An oil damper brakes a prosthetic knee; this pin couples the damper's rod to the knee's head. Distances run along the pin from the middle of the head's slot.

- The rod's eye sits in an 11 mm slot. Its PTFE-lined bush is 10 mm in bore and 10 mm long, runs dry and swings through more than 100°.
- The head has a 10 mm bore across the slot. It ends on a floor at 16 mm on one side and opens at 18.85 mm on the other. A 5 mm hole goes on through the floor.
- An M4 threaded hole meets the bore from the side at 11.75 mm, on the open side.
- As the knee bends, the frame's wall passes 1.15 mm from the head's open face, so nothing may stand out there.
- Load: up to 5.4 kN, square to the pin, at every hard step.
- The damper must be removable for service.
- Sweat and rain; 200 a year.

A dry bush wants a hard, smooth, rust-free partner, so the pin is stainless 420 bar, grooved, hardened and ground to Ø9.97 for 0.03 mm of play.

Strength is ample. Each side takes 2.7 kN: 35 MPa in shear. With the load spread evenly over the eye and over 10.5 mm of bore on each side, its lever is 10.75 − 2.5 = 8.25 mm, and 2.7 kN × 8.25 mm / 97 mm³ = 230 MPa in bending. Hardened 420 yields above 1000 MPa.

It is 32 mm long. One end stands on the bore's floor, and the other ends 2.85 mm below the open face, clear of the frame's wall.

A groove, 4.5 mm wide and 0.5 mm deep, lies under the M4 hole. A set screw there holds the pin endways, and any burr it raises stays below the ground surface, so the pin can still be pushed out through the 5 mm hole. The groove starts 9.5 mm from the middle, well clear of the bush.

The part in FreeCAD (millimetres):

```python
"""Crank pin."""

import FreeCAD as App
import Part
from FreeCAD import Vector

PLAY = 0.03
PIVOT_D = 10
CRANK_PIN_HALF, CRANK_GROOVE = 16, (9, 9.5, 14)  # the crank pin slides in against a floor, and a set screw bears in its groove


def pin_out(d, half):
    return [(d / 2 - 0.4, -half), ((d - PLAY) / 2, 0.5 - half), ((d - PLAY) / 2, half - 0.5), (d / 2 - 0.4, half)]


def cut_grooves(piece, *grooves):
    for d, z0, z1 in grooves:
        ring = Part.makeCylinder(d, z1 - z0, Vector(0, 0, z0)).cut(Part.makeCylinder(d / 2, z1 - z0, Vector(0, 0, z0)))
        piece = piece.cut(ring)
    return piece


out = pin_out(PIVOT_D, CRANK_PIN_HALF)
grooves = [CRANK_GROOVE]

corners = [(0, -CRANK_PIN_HALF), *out, (0, CRANK_PIN_HALF), (0, -CRANK_PIN_HALF)]
half_section = Part.Face(Part.makePolygon([Vector(r, 0, z) for r, z in corners]))
piece = half_section.revolve(Vector(0, 0, 0), Vector(0, 0, 1), 360)
piece = cut_grooves(piece, *grooves)

result = piece
Part.show(result)
```
